- Throws the heat of two electric elements down on the food, and carries them inside a grill's hood.
- Datum: the middle of the heated opening, and the underside of the insulation board above.
- Elements: 8 mm tube, 22 down, together 508 wide, from 124 ahead to 138 behind. They glow at about 750 °C.
- Their four cold ends leave to the rear through M12 fittings, 30 and 250 each side. Terminals need the space behind.
- A 6 mm support rod runs across under the tubes, 70 ahead and 29 down.
- Hung by M5 screws 186 each side, 98.5 ahead and 121.5 behind.
- A frame below, its upper face 49 down, is screwed on from underneath with M4, 281 each side, 110 ahead and behind.
- Room: 297 each side.
- Fat spatter. 1,500 a year.

An upturned pan does both jobs: its floor reflects and its walls hold the elements. I fold it from 1 mm 304 stainless, which stands heat and fat and needs no coating that could burn off. Laser cutting and folding avoid a press tool at this volume.

It is 540 x 300, which leaves 11 mm between the tube loops and the rear wall and more in front. The walls are 49 deep and reach the frame below, so little heat escapes sideways into the hood.

The rear wall has four 12.5 mm holes for the M12 fittings. The side walls have 6.6 mm holes for the support rod, loose enough for it to slide as it grows hot. The four hanging holes are also 6.6 for M5, which gives the floor some room to expand.

The side walls end in 18 mm rims turned outward. These carry pressed-in M4 nuts for the frame, outside the heated space.

The part in CadQuery (millimetres):

```python
"""Reflector, drawn upside down: z runs down from the underside of the insulation board, and -y is ahead."""

import cadquery as cq

SIDES = (-1, 1)
skin = 1
plate = 3
corner_gap = 0.2
clear_m6 = 6.6
clinch_m4 = 5.4
width, height = 600, 530
hem = 18
hood_d = 375
hood_gap = 5
shell_h = 126
lip_h = 18
hood_y, hood_z = -hood_gap - hood_d / 2, height - shell_h - lip_h
reflector_w, reflector_d, reflector_y, reflector_top = 540, 300, hood_y - 10, 436
reflector_h = reflector_top - hood_z - skin
rail_y = hood_y + plate / 2
hanger_x = 186
hanger_y = 110
element_x, element_z, element_d, element_pitch = 140, 414, 8, 44
terminal_x = 2.5 * element_pitch
support_d = 6
support_y = hood_y - 80
support_z = element_z - (element_d + support_d) / 2
lip_screw_x, lip_screw_y = reflector_w / 2 + 11, 110

# hole places, seen from the reflector's floor
hanger_screws = [(s * hanger_x, rail_y - reflector_y + k * hanger_y) for s in SIDES for k in SIDES]
terminals = [(s * element_x + k * terminal_x, reflector_top - element_z) for s in SIDES for k in SIDES]
lip_screws = [(s * lip_screw_x, k * lip_screw_y) for s in SIDES for k in SIDES]


def holes(d, places, plane, origin=(0, 0, 0), deep=14):
    """Cutters for holes at these places of the plane, half of their depth to each side of it."""
    return cq.Workplane(plane, origin=origin).pushPoints(places).circle(d / 2).extrude(deep / 2, both=True)


def pan(w, d, h, t, rim):
    """A floor with four walls; the side walls end in an outward rim. The corners' weld beads are left off"""
    x, y = w / 2, d / 2
    # floor, side walls and rims
    sides = (
        cq.Workplane("XZ")
        .moveTo(0, 0)
        .lineTo(x - 2 * t, 0)
        .tangentArcPoint((x, 2 * t), relative=False)
        .lineTo(x, h - 2 * t)
        .tangentArcPoint((x + t, h - t), relative=False)
        .lineTo(x + rim, h - t)
        .lineTo(x + rim, h)
        .lineTo(x + t, h)
        .tangentArcPoint((x - t, h - 2 * t), relative=False)
        .lineTo(x - t, 2 * t)
        .tangentArcPoint((x - 2 * t, t), relative=False)
        .lineTo(0, t)
        .mirrorY()
        .extrude(y - 2 * t, both=True)
    )
    # floor, front and back walls
    ends = (
        cq.Workplane("YZ")
        .moveTo(0, 0)
        .lineTo(y - 2 * t, 0)
        .tangentArcPoint((y, 2 * t), relative=False)
        .lineTo(y, h)
        .lineTo(y - t, h)
        .lineTo(y - t, 2 * t)
        .tangentArcPoint((y - 2 * t, t), relative=False)
        .lineTo(0, t)
        .mirrorY()
        .extrude(x - 2 * t, both=True)
    )
    # walls run on into the corners above the bends
    end_walls = (
        cq.Workplane("XY", origin=(0, 0, 2 * t))
        .pushPoints([(0, s * (y - t / 2)) for s in SIDES])
        .rect(w, t)
        .extrude(h - 2 * t)
    )
    side_walls = (
        cq.Workplane("XY", origin=(0, 0, 2 * t))
        .pushPoints([(s * (x - t / 2), 0) for s in SIDES])
        .rect(t, d - 2 * (t + corner_gap))
        .extrude(h - 4 * t)
    )
    return sides.union(ends).union(end_walls).union(side_walls)


result = (
    pan(reflector_w, reflector_d, reflector_h, skin, hem)
    .cut(holes(clear_m6, hanger_screws, "XY"))
    .cut(holes(clear_m6, [(support_y - reflector_y, reflector_top - support_z)], "YZ", deep=width))
    .cut(holes(12.5, terminals, "XZ", origin=(0, reflector_d / 2, 0)))
    .cut(holes(clinch_m4, lip_screws, "XY", origin=(0, 0, reflector_h)))
)
```
